- Closes the back of a small screen head and carries two friction hinges: the head's own, below, and a camera pod's, above. Datum: head centre at the seam; y up, z to the front.
- Hinge axes along x at y = ±20.9, z = -3.8. The lower knuckle, on the base's foot, is 11.6 mm long and of radius 2.9. The pod's barrel is 11.4 mm long and of radius 2.1, with a step in front, out to 2.9, that lands on the plate's upper edge.
- Each has an M2 x 17 screw from the left with 4 mm springs under its head: 53 N below; 9 N above, passed to the barrel by a 4 mm spacer.
- Worst load on the lower axis: 25 N.
- The pod stops 5 degrees forward of the head and again 184 degrees on. Its thin cable enters the head below the barrel. Its flat back lies 2.1 mm behind its axis, and the middle of its round end 13.4 mm from the axis.
- Shell opening 41.4 x 38.4 mm. Circuit boards are clamped at z = 2.75 by 1.7 mm tapping screws at (±16.3, ±14.8).
- Loudspeaker 15 x 11 mm at (-10.5, 1).
- A ribbon 9 mm wide leaves at the seam, between the lower lugs. Its socket behind the boards spans x = ±6.05, y = -13.9 to -8.3, and reaches back to z = 0.75; a pin socket from x = 13 outward, y = ±10.2, reaches back to z = 0.25.
- 3,000 a year, indoors.

Both hinges hang on this one plate, so it is moulded in PC-ABS with its four lugs in one piece. Each lug is 3 mm thick and ramps down to the 1.3 mm plate. Slides draw the bores in line.

The right lugs take brass M2 inserts. The left ones have 4.15 mm seats for the springs. The lower seat keeps a 0.9 mm floor, through which 53 N draws the lug inward. The upper seat runs right through, so the spacer can slide and the light 9 N reaches the barrel.

The 25 N case would bend the plate at the lower lugs. Two doublers, 1.1 mm thick, lead it to the lower screw posts, and the posts clamp the boards. The plate's square upper edge, widened by a small ledge, stops the raised pod, and a small pad catches it when turned over. The cable slides in over an arc of 2.9 mm radius. Five slots let the sound out.

The part in build123d (millimetres):

```python
"""Rear cover."""

from math import radians, tan
from build123d import *

FLIP_RANGE = 184
POD_LEAN = 5  # the raised pod leans forward of the head, on its stop
INSERT_D = 3.5
INSERT_LENGTH = 3
INSERT_BAND = 0.4
INSERT_HOLE = 3.2  # the knurl melts 0.15 deep into its wall
TAPPING_HEAD_D = 3.2
TAPPING_CLEAR = 2
THRUST_T = 0.2
FOLD_PACK = (8, 0.2, 1.8)  # discs, sheet, fitted height: 0.6 of squeeze gives 53 N and 72 mN m
HINGE_SPAN = 41.8  # fold axis to flip axis
HINGE_Y = HINGE_SPAN / 2
HINGE_Z = -3.8  # both axes, behind the head's seam
KNUCKLE_R, KNUCKLE_CORE_R, PIVOT_BORE = 2.9, 2.1, 2.2
LUG_IN, LUG_OUT = 5.8, 8.8
LUG_RAMP = 6.5
PIVOT_HEAD_X, PACK_SEAT_D = -8.7, 4.15  # the springs lie in the left lug
HEAD_W = 41.4
HEAD_H = 38.4
CASE_SCREW_X, CASE_SCREW_Y = 16.3, 14.8
CASE_SCREWS = [(sx * CASE_SCREW_X, sy * CASE_SCREW_Y) for sy in (-1, 1) for sx in (-1, 1)]
RIBBON_NOTCH = (10.6, 0.7)
COVER_W, COVER_H, COVER_R, COVER_T = 44.2, 40.8, 7.1, 1.3
COVER_GAP = -HINGE_Z - COVER_T  # from the hinge axes to the cover's back
SIDE_NOTCH_Y = 12.7
SIDE_NOTCH_W = 1.5
NOTCH_DEPTH = 1.3
LOWER_NOTCH_W = 4.9
POST_D, SCREW_SEAT_Z = 5.4, 1.2
COVER_RIB_SHORT = 0.45  # leaves 0.1 to the room's rounded corners
DOUBLER_T = 1.1
KNUCKLE_PLAY = 0.15
POD_LEDGE = (1.2, 0.2)  # widens the raised pod's stop
CAMERA_SLOT_W, CAMERA_SLOT_Y, CAMERA_SLOT_R = 7.4, 17.3, 2.9  # width, lower edge, and the arc that the tail slides on
SPEAKER_AT, SPEAKER_SIZE = (-10.5, 1), (15, 11, 2.5)
GRILLE_SLOTS, GRILLE_PITCH = 5, 2.2
POD_Y = 13.4
POD_BACK = -KNUCKLE_CORE_R
HOOD_R = 2
REST_D = 2.4  # the pad on the rear cover that the turned pod lands on
REST_SHORT = radians(180 + POD_LEAN - FLIP_RANGE)
REST_H = COVER_GAP + POD_BACK + (POD_Y - REST_D / 2) * tan(REST_SHORT)
VISION_Z = 2.75
UP = (Align.CENTER, Align.CENTER, Align.MIN)
DOWN = (Align.CENTER, Align.CENTER, Align.MAX)


def across(x):
    """A sketch plane square to the hinges: its x is the piece's y, its y the piece's z."""
    return Plane.YZ.offset(x)


def insert_outline():
    """A heat-set insert as it lies in its hole: the first band in a counterbore, the rest at the root of its knurl"""
    with BuildPart(mode=Mode.PRIVATE) as seat:
        Cylinder(INSERT_HOLE / 2, INSERT_LENGTH, align=DOWN)
        Cylinder(INSERT_D / 2, INSERT_BAND, align=DOWN)
    return seat.part


insert_seat = insert_outline()
with BuildPart() as cover:
    with BuildSketch():
        RectangleRounded(COVER_W, COVER_H, COVER_R)
    extrude(amount=-COVER_T)
    fillet(cover.edges().group_by(Axis.Z)[0], 0.4)
    Box(2 * LUG_OUT, COVER_H, COVER_T, align=DOWN)  # square edges at the hinges: the upper one is the raised pod's stop
    with Locations((0, COVER_H / 2, -COVER_T)):
        Box(2 * LUG_IN, *POD_LEDGE, align=(Align.CENTER, Align.MAX, Align.MAX))

    with BuildSketch():
        with GridLocations(COVER_W, 2 * SIDE_NOTCH_Y, 2, 2):
            Rectangle(2 * NOTCH_DEPTH, SIDE_NOTCH_W)
        with Locations(*[(s * (LUG_OUT + LOWER_NOTCH_W / 2), -COVER_H / 2) for s in (-1, 1)]):
            Rectangle(LOWER_NOTCH_W, 2 * NOTCH_DEPTH)
        # The speaker's grille
        with Locations(SPEAKER_AT):
            with GridLocations(GRILLE_PITCH, 0, GRILLE_SLOTS, 1):
                SlotOverall(7, 1, rotation=90)
    extrude(amount=-COVER_T, mode=Mode.SUBTRACT)

    # Room for the foot's knuckle, and the slot that leads the camera's tail in on an arc
    with BuildSketch(across(0)):
        with Locations((-HINGE_Y, HINGE_Z)):
            Circle(KNUCKLE_R + KNUCKLE_PLAY)
    extrude(amount=LUG_IN, both=True, mode=Mode.SUBTRACT)
    with BuildSketch(across(0)):
        with Locations((CAMERA_SLOT_Y, 0)):
            Rectangle(HINGE_Y - CAMERA_SLOT_Y, -HINGE_Z, align=(Align.MIN, Align.MAX))
        with Locations((HINGE_Y, HINGE_Z + HOOD_R + CAMERA_SLOT_R)):
            Circle(CAMERA_SLOT_R, mode=Mode.SUBTRACT)
    extrude(amount=CAMERA_SLOT_W / 2, both=True, mode=Mode.SUBTRACT)

    # Two lugs at each hinge, each with a ramp down to the plate
    for x in (-LUG_OUT, LUG_IN):
        with BuildSketch(across(x)):
            with BuildLine():
                root = (HINGE_Y - LUG_RAMP, -COVER_T)
                crown = Vector(HINGE_Y, HINGE_Z) + Vector(KNUCKLE_R, 0).rotate(Axis.Z, -135)
                Polyline(root, crown, (HINGE_Y, HINGE_Z), (COVER_H / 2, -COVER_T), close=True)
            make_face()
            with Locations((HINGE_Y, HINGE_Z)):
                Circle(KNUCKLE_R)
            mirror(about=Plane.YZ)
        extrude(amount=LUG_OUT - LUG_IN)
    with Locations(Location((-LUG_OUT, -HINGE_Y, HINGE_Z), (0, -90, 0))):
        CounterBoreHole(PIVOT_BORE / 2, PACK_SEAT_D / 2, LUG_OUT + PIVOT_HEAD_X + FOLD_PACK[2] + THRUST_T, LUG_OUT)
    with Locations(Location((-LUG_OUT, HINGE_Y, HINGE_Z), (0, -90, 0))):  # the flip's seat runs through, for its spacer
        Hole(PACK_SEAT_D / 2, LUG_OUT - LUG_IN)
    with Locations(*[Location((LUG_OUT, y, HINGE_Z), (0, 90, 0)) for y in (-HINGE_Y, HINGE_Y)]):
        add(insert_seat, mode=Mode.SUBTRACT)

    # Two doublers lead the fold's load from the lugs to the lower posts, clear of ribbon and sockets
    with BuildSketch():
        foot, inner = 0.5 - HEAD_H / 2, RIBBON_NOTCH[0] / 2 - 0.3
        Polygon((inner, foot), (15, foot), (18, -14.8), (18, -10.8), (12.5, -10.8), (10, -6.6), (6.6, -6.6), (6.6, -14.4), (inner, -14.4), align=None)
        mirror(about=Plane.YZ)
    extrude(amount=DOUBLER_T, taper=10)

    # Four posts clamp the boards, and their ribs centre the cover in the shell
    for x, y in CASE_SCREWS:
        with Locations((x, y)):
            Cone(POST_D / 2, POST_D / 2 - 0.1, VISION_Z, align=UP)
        for way, reach in ((Vector(x, 0), HEAD_W / 2 - abs(x)), (Vector(0, y), HEAD_H / 2 - abs(y))):
            tip = reach - COVER_RIB_SHORT
            with BuildSketch(Plane((x, y, 0), x_dir=way, z_dir=way.cross(Vector(0, 0, 1)))):
                Polygon((0, 0), (tip, 0), (tip, 1.4), (tip - 0.6, 2), (0, 2), align=None)
            extrude(amount=0.45, both=True)
    with Locations(*[(x, y, SCREW_SEAT_Z) for x, y in CASE_SCREWS]):
        Hole(TAPPING_CLEAR / 2)
        Cylinder(TAPPING_HEAD_D / 2 + 0.15, COVER_T + SCREW_SEAT_Z, align=DOWN, mode=Mode.SUBTRACT)

    with Locations((0, HINGE_Y - POD_Y, -COVER_T)):
        Cylinder(REST_D / 2, REST_H, align=DOWN)

    # Ribs round the speaker
    with BuildSketch():
        with Locations(SPEAKER_AT):
            with GridLocations(0, SPEAKER_SIZE[1] + 1.2, 1, 2):
                SlotOverall(10, 0.9)
            with Locations((-SPEAKER_SIZE[0] / 2 - 0.6, 0)):
                SlotOverall(7, 0.9, rotation=90)
    extrude(amount=1.5)

result = cover.part
```
